Elbow of a robot arm, joining its bending axis 3 to its rolling forearm, axis 4. Datum: x forward along axis 4; axis 3 crosses at x 0, 55 mm below.

- Axis 3 reducer cup: face 50 mm to one side, spigot Ø52, twelve M8 on Ø120, a 6 mm pin.
- Axis 3 motor: face 36 mm to the other side, pilot Ø52, four M6 on Ø124.
- Axis 4 reducer: rear-facing seat at x -128, pilot Ø112, twelve M5 on Ø128.
- Forearm bearing Ø110 x 16 from x 82, seal ahead; in line with that pilot.
- Rear cover: x -202, sixteen M5 on Ø241.
- From below: cable gland, x -165, hole Ø40; stop finger, x -97, spigot Ø28; cooling block, x 85, two M6.
- Side ports: two M16 and one M12.
- On top, at x 0: a lug 10 mm wide, between two glued guard bands.
- Torque about axis 3: 1,500 N m peak, 3,800 once in an overrun.
- Light; IP54; 300 a year.

This is a hollow crossing of two tubes with a wide bell behind, and its weight hangs on the shoulder. A356 sand-cast over one core and aged to T6 gives that shape with 7 mm walls. Metal goes where things bolt on: 14 mm under the reducer cup, 9 mm under the motor, and a 12 mm bulkhead for the axis 4 reducer.

The hard part is alignment, since reducer and forearm bearing open to opposite ends. I cut a register of Ø254 x 12 on the bell's rim in the same set-up as the reducer's pilot. A lathe then grips that register to bore the nose, so both seats share one centre.

The pin sits in a blind hole, so grease can't leave that way. In an overrun each cup screw sees 3,800 / (12 × 0.060) = 5.3 kN across it. Clamping friction may not hold that, so slip at this joint is to be tested.

CAD program (CadQuery, mm):

```python
"""Elbow housing."""

import math
import cadquery as cq


def ring(radius, count, start=0.0):
    return at_angles(radius, [start + 360 * k / count for k in range(count)])


def at_angles(radius, angles):
    return [(radius * math.cos(math.radians(a)), radius * math.sin(math.radians(a))) for a in angles]


def grid(half_x, half_y, x=0.0, y=0.0):
    return [(x + i * half_x, y + j * half_y) for i, j in ((1, 1), (-1, 1), (-1, -1), (1, -1))]


def flipped(plane):
    return cq.Plane(plane.origin, plane.xDir, -plane.zDir)


def offset(plane, distance):
    return cq.Plane(plane.origin + plane.zDir * distance, plane.xDir, plane.zDir)


PITCH = {5: 0.8, 6: 1.0}
MILLED = 0.05  # a side, more in a bore that the boring head can't cut
TIGHT = 0.006  # a side, on a bearing seat
DRAFT, PRINT, SPOT_FACE, STOCK = 1.5, 25, 2, 3  # of castings: core prints, depth of spot faces, machining stock
SLOPE = math.tan(math.radians(DRAFT))
DOWEL_D, DOWEL_SEAT = 6, 7
SEAL_LEAD = (2 * math.tan(math.radians(30)), 2)  # across and along: the mouth of a bore that takes an O-ring
MARK_D, MARK_DEPTH = 4, 2.5  # of dimples. Two of them line up across each joint at its zero, which finds the motor's turn; the encoder does the rest
ENTRY = (60, 48)
ENTRY_HOLE = 40
ENTRY_SCREWS = grid(24, 18)
ELBOW_OFFSET = 55
ELBOW = cq.Plane((0, 0, -ELBOW_OFFSET), (1, 0, 0), (0, -1, 0))  # axis 3, in the forearm's frame
ROLL = cq.Plane((0, 0, 0), (0, 1, 0), (1, 0, 0))  # axis 4; its z runs forward
NOSE, NOSE_R, BELL_END, BELL_R, ELBOW_WALL = 110, 67, -202, 128, 7
ELBOW_CURVE = [(79, 84), (82, 40), (88, -10), (99, -55), (117, -100), (126, -140), (BELL_R, -172)]
ELBOW_BARREL_R, CUP_SEAT, J3_MOTOR, J3_MOTOR_WALL = 76, 50, -36, 9
CUP_R, CUP_CONE, CUP_FLANGE, CUP_FLANGE_R = 90, 72, 88, 115  # cone: where its wall begins to widen to the rim
CUP_SPIGOT_R, CUP_BEVEL, CUP_SEAT_R = 26, 10, 84  # bevel: it keeps its seat clear of the forearm bearing
CUP_SCREWS = ring(60, 12, 15)
CUP_DOWEL = (60, 0)
CUP_WALL = 14
RING_R = 120
ELBOW_DIMPLES = [cq.Plane((-38, 0, 94), (1, 0, 0), (0, 0, 1)), cq.Plane((NOSE - 6, NOSE_R, 0), (1, 0, 0), (0, 1, 0))]  # behind the lug, and the zero of axis 4
BULKHEAD = (-116, -128)
BELL_SCREWS = ring(120.5, 16, 11.25)
BELL_BORE_R = 112
BELL_REGISTER = (127, 12)  # radius and length: cut with the pilot of axis 4, it is the datum from which the nose is bored
BELL_ENTRY = cq.Plane((-165, 0, -BELL_R - 1), (0, 1, 0), (0, 0, -1))
BELL_SIDE, TOOL_PORTS = cq.Plane((0, BELL_R - 3, 0), (1, 0, 0), (0, 1, 0)), ((-172, 16), (-148, 12))  # place and thread of the socket and the air port for a tool
BELL_OUTLET, CABLE_GLAND = (-160, 32), 16  # on that side too: the cable of axis 3 leaves by a gland of its own
BLOCK_TOP = -84
BLOCK_FRONT = 96
BLOCK_HALF = 28
BLOCK_SCREWS = [(85, -13), (85, 13)]
BAND_Z = 87
BAND_LUG = 5
J4_PILOT_R, J4_FLANGE_R = 56, 71
J4_CASE_SCREWS = ring(64, 12)
FINGER_SPIGOT_R, FINGER_FLANGE_R, FINGER_BOSS, FINGER_THREAD = 14, 28, 21, 15
FINGER_PLANE, FINGER_SCREWS = cq.Plane((-97, 0, -122), (1, 0, 0), (0, 0, -1)), ring(21, 4, 45)
SHAFT_FLANGE = -92
NOSE_BORE_R, NOSE_BEARING, NOSE_BEARING_D, NOSE_SEAL_D = 47, 82, 110, 110
SMALL_FLANGE_R, SMALL_SCREW, SMALL_SCREW_R, SMALL_PILOT_R = 68, 6, 62, CUP_SPIGOT_R
MOTOR_ANGLES = (60, 120, 240, 300)
BELL_WALL = 22
J3_MOTOR_FACE = cq.Plane((0, -J3_MOTOR, -ELBOW_OFFSET), (0, 0, 1), (0, 1, 0))


def oblong(sketch, length, width, radius):
    """Draws a rounded rectangle about the workplane's origin."""
    x, y, d = length / 2, width / 2, radius * (1 - math.sqrt(0.5))
    return (
        sketch.moveTo(x - radius, y)
        .lineTo(radius - x, y)
        .threePointArc((d - x, y - d), (-x, y - radius))
        .lineTo(-x, radius - y)
        .threePointArc((d - x, d - y), (radius - x, -y))
        .lineTo(x - radius, -y)
        .threePointArc((x - d, d - y), (x, radius - y))
        .lineTo(x, y - radius)
        .threePointArc((x - d, y - d), (x - radius, y))
        .close()
    )


def half_plane(plane):
    """The workplane of (radius, z) about the plane's z axis."""
    return cq.Workplane(cq.Plane(plane.origin, plane.xDir, -plane.yDir))


def turn(corners, plane):
    """Revolves a half section of (radius, z) corners about the plane's z axis."""
    return half_plane(plane).polyline(corners).close().revolve(360, (0, 0, 0), (0, 1, 0))


def sleeve(inner, outer, z0, z1):
    return [(inner, z0), (outer, z0), (outer, z1), (inner, z1)]


def drafted(length, width, radius, height, x, z):
    """A rounded block that stands out to both sides of the XZ plane and narrows by the draft."""
    less = height * SLOPE
    end = (length - 2 * less, width - 2 * less, radius - less)
    sections = oblong(cq.Workplane("XZ", origin=(x, height, z)), *end)
    sections = oblong(sections.workplane(offset=height), length, width, radius)
    sections = oblong(sections.workplane(offset=height), *end)
    return sections.loft(ruled=True)


def holes(plane, spots, *steps, point=False, above=0.0):
    """Holes of (diameter, depth) steps under the plane; point: the drill's cone stays."""
    corners, top = [(0, above)], above
    for d, depth in steps:
        corners, top = [*corners, (d / 2, top), (d / 2, -depth)], -depth
    corners.append((0, top - point * steps[-1][0] / 2 * math.tan(math.radians(20))))
    tool = cq.Workplane("XZ").polyline(corners).close().revolve(360, (0, 0, 0), (0, 1, 0)).val()
    return cq.Workplane(plane).pushPoints(spots).eachpoint(lambda loc: tool.moved(loc), True)


def tapped(plane, spots, size, depth):
    return holes(plane, spots, (size, depth), (size - PITCH[size], depth + 2.5 * PITCH[size]), point=True)


def dimple(plane):
    return turn([(0, 2), (MARK_D / 2, 2), (MARK_D / 2, -MARK_DEPTH), (0, -MARK_DEPTH - MARK_D / 2 / math.tan(math.radians(118 / 2)))], plane)


def seal_lead(plane, radius):
    return turn([(0, 0), (radius + SEAL_LEAD[0], 0), (radius, -SEAL_LEAD[1]), (0, -SEAL_LEAD[1])], plane)


def elbow_shell(corners, less=0.0):
    """Turns the elbow's long curve, set in by less, and the corners that lead from its back end to its front."""
    curve = [(r - less, x) for r, x in ELBOW_CURVE]
    return half_plane(ROLL).spline(curve).polyline(corners, includeCurrent=True).close().revolve(360, (0, 0, 0), (0, 1, 0))


def elbow_body():
    body = elbow_shell([(BELL_R, BELL_END), (0, BELL_END), (0, NOSE), (NOSE_R - 1, NOSE), (NOSE_R, NOSE - 12), (ELBOW_CURVE[0][0] - 1, NOSE - 16)])
    body = body.edges(cq.selectors.NearestToPointSelector((NOSE - 16, 0, 0))).fillet(6)
    body = body.union(turn([(0, CUP_SEAT + STOCK), (ELBOW_BARREL_R - 1.5, CUP_SEAT + STOCK), (ELBOW_BARREL_R, 0), (ELBOW_BARREL_R - 1.2, J3_MOTOR - STOCK), (0, J3_MOTOR - STOCK)], ELBOW))
    body = (
        body.union(drafted(BLOCK_FRONT - 64, 44, 3, 24, (BLOCK_FRONT + 62) / 2, BLOCK_TOP + 22 - STOCK - 1))
        .union(drafted(30, 24, 6, BAND_LUG, 0, BAND_Z - 2))
        .union(drafted(ENTRY[1] + 8, 24, 5, ENTRY[0] / 2 + 3, BELL_ENTRY.origin.x, BELL_ENTRY.origin.z + 12 - STOCK - 0.5))
        .union(drafted(2 * FINGER_FLANGE_R + 6, 30, 6, FINGER_FLANGE_R + 2, FINGER_PLANE.origin.x, FINGER_PLANE.origin.z + 15 - STOCK - 0.5))
    )
    outlet = cq.Plane(BELL_SIDE.toWorldCoords(BELL_OUTLET), BELL_SIDE.xDir, BELL_SIDE.zDir)
    body = body.union(turn([(0, -14), (CABLE_GLAND - 1, -14), (CABLE_GLAND - 2, SPOT_FACE), (0, SPOT_FACE)], outlet))

    bevel, seat = CUP_BEVEL - STOCK - 1, CUP_SEAT + STOCK
    lean = math.atan2(0.5, CUP_CONE - 2 - seat)
    cup = [
        (0, seat),
        (CUP_R + 2 - bevel, seat),
        (CUP_R + 2 + bevel * math.sin(lean), seat + bevel * math.cos(lean)),
        (CUP_R + 2.5, CUP_CONE - 2),
        (CUP_FLANGE_R, CUP_FLANGE - 4),
        (RING_R + 2, CUP_FLANGE - 4),
        (RING_R + 3.5, 140),
        (0, 140),
    ]
    motor = [(0, J3_MOTOR - STOCK), (SMALL_FLANGE_R + 2, J3_MOTOR - STOCK), (SMALL_FLANGE_R + 4.5, -140), (0, -140)]
    return body.cut(turn(cup, ELBOW)).cut(turn(motor, ELBOW))


def elbow_room():
    bearing_r, pilot_r = NOSE_BEARING_D / 2 - TIGHT, J4_PILOT_R + MILLED
    return (
        elbow_shell([(BELL_R - ELBOW_WALL, BELL_END + 22), (BELL_BORE_R, BELL_END + 15), (BELL_BORE_R, BELL_END - PRINT), (0, BELL_END - PRINT - 3), (0, 84)], ELBOW_WALL)
        .union(turn(sleeve(0, ELBOW_BARREL_R - ELBOW_WALL - 1, J3_MOTOR + J3_MOTOR_WALL, CUP_SEAT - CUP_WALL), ELBOW))
        .cut(turn([(0, CUP_SEAT - CUP_WALL), (CUP_R + 9, CUP_SEAT - CUP_WALL), (CUP_R + 9, CUP_CONE - 6), (CUP_FLANGE_R + 2, CUP_FLANGE - 11), (RING_R + 9, CUP_FLANGE - 11), (RING_R + 9, 140), (0, 140)], ELBOW))
        .cut(turn(sleeve(0, ELBOW_BARREL_R + 3, J3_MOTOR + J3_MOTOR_WALL, -140), ELBOW))
        .cut(turn(sleeve(0, 140, NOSE_BEARING - 8, NOSE), ROLL))
        .cut(turn(sleeve(pilot_r, 140, BULKHEAD[0], BULKHEAD[1] - STOCK), ROLL))
        .union(turn(sleeve(0, pilot_r, BULKHEAD[0] - 2, SHAFT_FLANGE + 2), ROLL))
        .union(turn([(0, NOSE + PRINT + 1), (bearing_r, NOSE + PRINT), (bearing_r, NOSE_BEARING), (NOSE_BORE_R, NOSE_BEARING), (NOSE_BORE_R, NOSE_BEARING - 12), (0, NOSE_BEARING - 12)], ROLL))
        .cut(holes(FINGER_PLANE, [(0, 0)], (2 * FINGER_FLANGE_R + 2, FINGER_BOSS)))
    )


elbow = elbow_body().cut(elbow_room())

# the reducer cup's side
cup_face = offset(ELBOW, CUP_SEAT)
elbow = (
    elbow.cut(holes(cup_face, [(0, 0)], (2 * CUP_SEAT_R, 0), (2 * CUP_SPIGOT_R, CUP_WALL), above=STOCK + 1))
    .cut(holes(cup_face, CUP_SCREWS, (8, CUP_WALL)))
    .cut(holes(cup_face, [CUP_DOWEL], (DOWEL_D, DOWEL_SEAT + 0.5), point=True))
)

# the motor's side
elbow = (
    elbow.cut(holes(J3_MOTOR_FACE, [(0, 0)], (2 * SMALL_FLANGE_R + 2, 0), (2 * SMALL_PILOT_R, J3_MOTOR_WALL), above=STOCK + 1))
    .cut(holes(J3_MOTOR_FACE, at_angles(SMALL_SCREW_R, MOTOR_ANGLES), (SMALL_SCREW, J3_MOTOR_WALL)))
    .cut(seal_lead(J3_MOTOR_FACE, SMALL_PILOT_R))
)

# nose, bulkhead and bell
elbow = (
    elbow.cut(turn([(0, NOSE), (NOSE_SEAL_D / 2 + 1, NOSE), (NOSE_SEAL_D / 2, NOSE - 1), (0, NOSE - 1)], ROLL))
    .cut(holes(flipped(offset(ROLL, BULKHEAD[1])), [(0, 0)], (2 * J4_FLANGE_R + 4, 0), above=STOCK))
    .cut(holes(offset(ROLL, BULKHEAD[0]), J4_CASE_SCREWS, (5, BULKHEAD[0] - BULKHEAD[1])))
    .cut(tapped(flipped(offset(ROLL, BELL_END)), BELL_SCREWS, 5, 11))
)

# seat of the block
block_face = cq.Plane((0, 0, BLOCK_TOP), (1, 0, 0), (0, 0, -1))
elbow = (
    elbow.cut(cq.Workplane(block_face).polyline(grid(14.5, BLOCK_HALF + 2, BLOCK_FRONT - 11)).close().extrude(6))
    .cut(tapped(block_face, BLOCK_SCREWS, 6, 12))
)

# cable entry, tool ports and outlet
elbow = (
    elbow.cut(oblong(cq.Workplane(BELL_ENTRY), ENTRY[0] + 28, ENTRY[1] + 12, 8).extrude(2 * STOCK))
    .cut(holes(BELL_ENTRY, [(0, 0)], (ENTRY_HOLE, BELL_WALL)))
    .cut(holes(BELL_ENTRY, ENTRY_SCREWS, (5, BELL_WALL)))
)
for x, size in TOOL_PORTS:
    elbow = elbow.cut(holes(BELL_SIDE, [(x, 0)], (size + 7, 0), (size, 8), above=5))
elbow = (
    elbow.cut(holes(BELL_SIDE, [BELL_OUTLET], (CABLE_GLAND + 7, 0), (CABLE_GLAND, 13), above=5))
    .cut(turn(sleeve(BELL_REGISTER[0], BELL_R + 12, BELL_END, BELL_END + BELL_REGISTER[1]), ROLL))
)

# seat of the finger
elbow = (
    elbow.cut(oblong(cq.Workplane(FINGER_PLANE), 2 * FINGER_FLANGE_R + 9, 2 * FINGER_FLANGE_R + 22, 8.5).extrude(2 * STOCK))
    .cut(holes(FINGER_PLANE, [(0, 0)], (2 * FINGER_SPIGOT_R, FINGER_BOSS + 2)))
    .cut(tapped(FINGER_PLANE, FINGER_SCREWS, 6, FINGER_THREAD))
)
for plane in ELBOW_DIMPLES:
    elbow = elbow.cut(dimple(plane))

result = elbow
```
